A sprung frame slides on four upright posts above a carriage. This part centres the foot of the coil spring round each post and catches the frame if its normal support is missing.

Heights are from the carriage's top face, on the post's axis.

- Post: 7.95 mm diameter. The carriage's nearest edge is 8 mm from its axis.
- Spring: 13 mm outside, 11 mm inside, 81.5 mm long when fitted. Its upper end bears at 85.5 mm.
- A metal sleeve on the frame, 10.5 mm outside and 8.3 mm inside, runs down inside the spring. Its end normally stops at 17.5 mm and must not touch this part there.
- If the support is missing, the sleeve must land here within 1 mm more travel, with up to 40 N.
- Spring force: up to 17 N.
- Indoor use, with occasional splashes of water or ethanol.
- 160 a year.

The spring needs 81.5 mm of the 85.5 mm available, so the flange under it is 4 mm thick. I make it 16 mm across: that carries the whole 13 mm coil and ends level with the carriage's edge.

Above the flange a 10.5 mm spigot fills the 11 mm spring with 0.25 mm to spare all round, which keeps the coils off the post. The spigot rises to 17 mm. The sleeve therefore passes its normal stop with 0.5 mm clear, and lands squarely on the spigot if the support is away. At 40 N on the sleeve's 32 mm² end, that is only 1.2 MPa.

Acetal takes this easily, does not mark the sleeve and is unharmed by water or ethanol. The 8.2 mm bore drops over the post. With all its steps round one axis, the piece is turned from rod, drilled and parted off in one chucking.

The model, in build123d:

```python
"""Spring seat."""

from build123d import *

CUT = Mode.SUBTRACT
SEAT, SEAT_BORE = [(16, 4), (10.5, 13)], 8.2  # turned pieces: (diameter, length) of each step


def rounds(steps, start=0, places=(Location(),), mode=Mode.ADD):
    """Cylinders end to end along z, each (diameter, length)."""
    for d, length in steps:
        with Locations(*[p * Pos(0, 0, start + length / 2) for p in places]):
            Cylinder(d / 2, length, mode=mode)
        start += length


steps = SEAT
bore = SEAT_BORE

with BuildPart() as p:
    rounds(steps)
    rounds([(bore, sum(length for _, length in steps))], mode=CUT)

result = p.part
```
